- Fixes a granule-throwing disc to its drive shaft and takes it off again for cleaning.
- Datum: the disc's upper face, on the shaft's axis.
- Disc: nylon, 2.5 mm thick and 240 mm across, with four 4.5 mm holes on a 31 mm circle. Its vanes, with the fillets at their roots, begin 24 mm from the axis.
- Shaft: 8 mm, with a flat 3 mm from its axis, from 6 to 14 mm above the datum. It ends 2.5 mm below the datum, and centres the disc there in an 8.2 mm hole.
- A rubber V-ring on the shaft rests on this part and seals upward against a fixed cover, 18.6 mm above the datum. The ring needs 4.6 mm.
- Load: 1.2 N m at up to 1,300 rpm, both starting and running.
- Granules and wet fertiliser flow round it.
- 100 a year.

The disc must run true at 1,300 rpm, so bore and flange are turned together from 6061-T6, and the bore is reamed to 8.03 mm for a close fit on the shaft.

The height follows from the seal: 18.6 less 4.6 mm puts the hub's top at 14 mm, where it backs the V-ring. The flange is 42 mm across, which holds the four screws and still ends 3 mm short of the vanes. At 6 mm thick it gives M4 screws from below 5.5 mm of thread, and it spreads their clamping over the soft nylon.

Above the flange the hub is 20 mm across. An M4 set screw sits 10 mm up, at the middle of both the free hub and the shaft's flat. It bears on the flat and takes the 1.2 N m. For cleaning, the disc comes off the flange by its four screws. The hub is anodised against fertiliser.

The part in build123d (millimetres):

```python
"""Disc hub."""

import math
from build123d import *

UP = (Align.CENTER, Align.CENTER, Align.MIN)
CUT = Mode.SUBTRACT
EDGE = 0.5  # lead-in chamfer


def sin(angle):
    return math.sin(math.radians(angle))


def cos(angle):
    return math.cos(math.radians(angle))


def polar(radius, angle):
    return radius * cos(angle), radius * sin(angle)


ARM_TURNS = (45, 135, 225, 315)
STUB_D = 50
SPINDLE_D = 8
DISC_HUB, DISC_FLANGE, DISC_FLANGE_T, DISC_HUB_H, DISC_BOLTS, DISC_SET_Z = 20, 42, 6, 14, 31, 10
DISC_SPOTS = [polar(DISC_BOLTS / 2, a) for a in ARM_TURNS]


def half_section(points):
    """The outline of a turned shape, from (radius, z) points."""
    with BuildSketch(Plane.XZ) as outline:
        Polygon(*points, align=None)
    return outline.sketch


def wall_hole(d, z, side):
    """A hole through one wall of a tube, on its +x or -x side."""
    with Locations(Pos(0, 0, z) * Rot(0, side * 90, 0)):
        Cylinder(d / 2, STUB_D, align=UP, mode=CUT)


def turned(outside, inside):
    revolve(half_section([*outside, *inside[::-1]]), Axis.Z)


def disc_hub_profile():
    r, flange, bore = DISC_HUB / 2, DISC_FLANGE / 2, SPINDLE_D / 2 + 0.015
    return ([(r - EDGE, DISC_HUB_H), (r, DISC_HUB_H - EDGE), (r, DISC_FLANGE_T), (flange - EDGE, DISC_FLANGE_T), (flange, DISC_FLANGE_T - EDGE), (flange, 0)],
            [(bore + EDGE, DISC_HUB_H), (bore, DISC_HUB_H - EDGE), (bore, 0)])


with BuildPart() as hub:
    turned(*disc_hub_profile())
    with Locations(*DISC_SPOTS):
        Hole(2)  # M4
    wall_hole(4, DISC_SET_Z, 1)  # M4 set screw

result = hub.part
```
